Keep a small motor in the neck of its gearbox housing, and let a technician take it off by hand. The motor weighs 17 g; in a fall from a table allow 100 g of deceleration, so 17 N pulling it out.

Take the motor's rear face as zero and measure toward the gearbox, in mm.
- Motor: 25 long, 20 across, 15 over its two flats, with a round boss 10 across and 2 high on the rear face.
- Solder tabs stand out beside one flat at 2.5, 6 to each side of the centre line. Keep clear of them.
- Housing neck: starts at 13.8 and is 17.6 over its flats. On each flat is a lug 4 wide and 0.8 high, ramped toward the motor's rear, with its catching face at 19.3.
- Mounting plate: lies across one flat of the neck from 22.5 on, 9.4 from the motor's axis. Stay short of it.

Indoor use; 10,000 pieces a year.

The strap has to spread over two lugs and spring back, many times over. Polypropylene does that at 0.9 mm, and a U-shaped moulding needs no separate clip or screw.

A ring 15.5 across sits on the motor's rear face round the boss, with a 10.2 hole that centres it. Two arms run forward with up to 0.1 clearance to the neck on each side. Each ends in an eye with a 5 wide window, whose far edge lies at 19.45, 0.15 beyond the lug's catching face, so it snaps home without having to be stretched.

The arms are 8.5 wide at the motor's end, which leaves about 1.4 to each solder tab. They widen to 11 at the eyes, to make up for the window. The bar beyond it, 5 long and 2.35 deep, takes 8.5 N per arm: 8.5 × 5 / 4 / (0.9 × 2.35² / 6) = 13 MPa at most. It ends at 21.8, 0.7 short of the mounting plate. Slides in the mould form the windows.

CAD program (build123d, mm):

```python
"""Motor strap.

Z = 0 is the motor's rear face, and Z points to the gearbox. box_front, lug_x and strap_end
are measured from the gearbox's output axis, which lies at Z = 50.8.
"""

import math
from build123d import *

window_draft = 1
box_front = -25.8
neck_flat = 8.8
lug_x = -31.5
lug_width = 4
motor_length = 25
motor_tail_d = 10
strap_thickness, strap_width, strap_eye_width, strap_ring_d, strap_end, strap_slack = 0.9, 8.4, 11, 15.5, -29, 0.15
DOWN = (Align.CENTER, Align.CENTER, Align.MAX)


def slope(degrees):
    return math.tan(math.radians(degrees))


def window(plane, u, z, width, height, r=0.8, depth=16, draft=window_draft):
    """An opening that starts inside the wall and widens outward; round if r is None."""
    grow = 2 * depth * slope(draft)
    with BuildPart() as part:
        for offset, more in ((0, 0), (depth, grow)):
            with BuildSketch(plane.offset(offset)):
                with Locations((u, z)):
                    if r is None:
                        Circle((width + more) / 2)
                    else:
                        RectangleRounded(width + more, height + more, r + more / 2)
        loft()
    return part.part


def strap_profile(inset, past=0):
    """The strap's U seen along Y, solid to the axis; Z runs from the motor's end toward the lugs."""
    length, half = strap_end - box_front + motor_length + past, neck_flat + 0.1 + strap_thickness - inset
    with BuildSketch(Plane.XZ) as section:
        Polygon((-half + 0.25, inset - strap_thickness), (half - 0.25, inset - strap_thickness), (half, length), (-half, length), align=None)
        fillet(section.vertices().group_by(Axis.Y)[0], 2 - inset)
    return section.sketch


def strap_windows():
    start = lug_x - box_front + motor_length + strap_slack
    return [window(Plane((side * (neck_flat - 0.5), 0, 0), x_dir=(0, side, 0), z_dir=(side, 0, 0)), 0, start - 1.8, lug_width + 1, 3.6, 0.4, 4) for side in (-1, 1)]


def strap_taper():
    """The strap from the side: it widens toward its eyes."""
    length = strap_end - box_front + motor_length
    with BuildPart() as part:
        with BuildSketch(Plane.YZ):
            Polygon((strap_width / 2, -2), (strap_eye_width / 2, length), (-strap_eye_width / 2, length), (-strap_width / 2, -2), align=None)
        extrude(amount=12, both=True)
    return part.part


with BuildPart() as part:
    extrude(strap_profile(0), strap_eye_width, both=True)
    extrude(strap_profile(strap_thickness, 0.01), strap_eye_width, both=True, mode=Mode.SUBTRACT)
    add(strap_taper(), mode=Mode.INTERSECT)
    Cylinder(strap_ring_d / 2, strap_thickness, align=DOWN)
    Cylinder(motor_tail_d / 2 + 0.1, strap_thickness, align=DOWN, mode=Mode.SUBTRACT)
    add(strap_windows(), mode=Mode.SUBTRACT)

result = part.part
```
